An angler winds a fly reel by a knob that spins on this fixed post. The datum is the floor of a small cup, 10.8 mm in bore; below it lie 0.8 mm of cup and 1.5 mm of aluminium flange, with a 4 mm hole through both, countersunk 0.7 mm deep to 5.4 mm on the far side, where line runs and nothing may project. The knob is 10.4 mm across at its base and 15.2 mm long, with a 4.5 mm bore running 12.9 mm up to the recess for an M2.5 retaining screw, 5.5 mm long; it needs 0.2 to 0.4 mm of end float and must not rub on the cup. Expect 50 N sideways about 8 mm above the datum, wet hands, and a run of 300 a year.

The tail has to be spread without cracking, so the post is turned from C260, a ductile brass.

An 8 mm collar, 0.7 mm thick, clamps the cup and lifts the knob off its floor. The 4.4 mm shank gives the knob 0.1 mm of play. It stands 13.2 mm above the collar, 0.3 mm more than the knob's 12.9 mm, so the screw can be tightened hard on the post while the knob still spins.

The 4 mm tail passes through cup and flange and is peened flush into the countersink. It is the weakest section: 50 N at the knob's middle, 8.3 mm up, gives 415 / 6.28 = 66 MPa, where even soft C260 yields near 100. The M2.5 hole is tapped 6.5 mm deep, and its drill point stops 4.8 mm above the cup's floor, so the root stays solid.

The part in FreeCAD (millimetres):

```python
"""Handle post."""

from math import radians, tan
import FreeCAD as App
import Part
from FreeCAD import Vector

PEEN, TAIL_PLAY, TAIL_LEAD = 0.7, 0.04, 0.2  # countersink for a peened tail; the tail's play and chamfer as turned
RIM_T = 1.5
CUP_FLOOR = 0.8
HANDLE_TAIL_D = 4
HANDLE_COLLAR_D = 8
HANDLE_COLLAR_T = 0.7
KNOB_BORE = 4.5
KNOB_PLAY = 0.1
HANDLE_L = 13.2
SCREW_D = 2.5
SCREW_PITCH = 0.45
TAP_L, TAP_DRILL_L = 6.5, 8.5


def tail(d, wall, peened):
    """A rivet tail below z = 0: spread into its countersink, or as turned, with the same metal in its length."""
    r = (d if peened else d - TAIL_PLAY) / 2
    if peened:
        shank = Part.makeCylinder(r, wall - PEEN, Vector(0, 0, PEEN - wall))
        return shank.fuse(Part.makeCone(r + PEEN, r, PEEN, Vector(0, 0, -wall)))
    metal = (d / 2) ** 2 * wall + PEEN**2 * (d / 2 + PEEN / 3)
    length = (metal + r * TAIL_LEAD**2) / r**2
    shank = Part.makeCylinder(r, length - TAIL_LEAD, Vector(0, 0, TAIL_LEAD - length))
    return shank.fuse(Part.makeCone(r - TAIL_LEAD, r, TAIL_LEAD, Vector(0, 0, -length)))


def tapped_hole():
    """The blind hole below z = 0 that takes an M2.5 screw."""
    r = (SCREW_D - SCREW_PITCH) / 2
    tip = r / tan(radians(59))
    thread = Part.makeCylinder(SCREW_D / 2, TAP_L, Vector(0, 0, -TAP_L))
    drill = Part.makeCylinder(r, TAP_DRILL_L - TAP_L, Vector(0, 0, -TAP_DRILL_L))
    point = Part.makeCone(0, r, tip, Vector(0, 0, -TAP_DRILL_L - tip))
    return thread.multiFuse([drill, point])


peened = True

post = (
    tail(HANDLE_TAIL_D, CUP_FLOOR + RIM_T, peened)
    .fuse(Part.makeCylinder(HANDLE_COLLAR_D / 2, HANDLE_COLLAR_T))
    .fuse(Part.makeCylinder((KNOB_BORE - KNOB_PLAY) / 2, HANDLE_COLLAR_T + HANDLE_L))
    .cut(tapped_hole().translated(Vector(0, 0, HANDLE_COLLAR_T + HANDLE_L)))
    .removeSplitter()
)

result = post
Part.show(result)
```
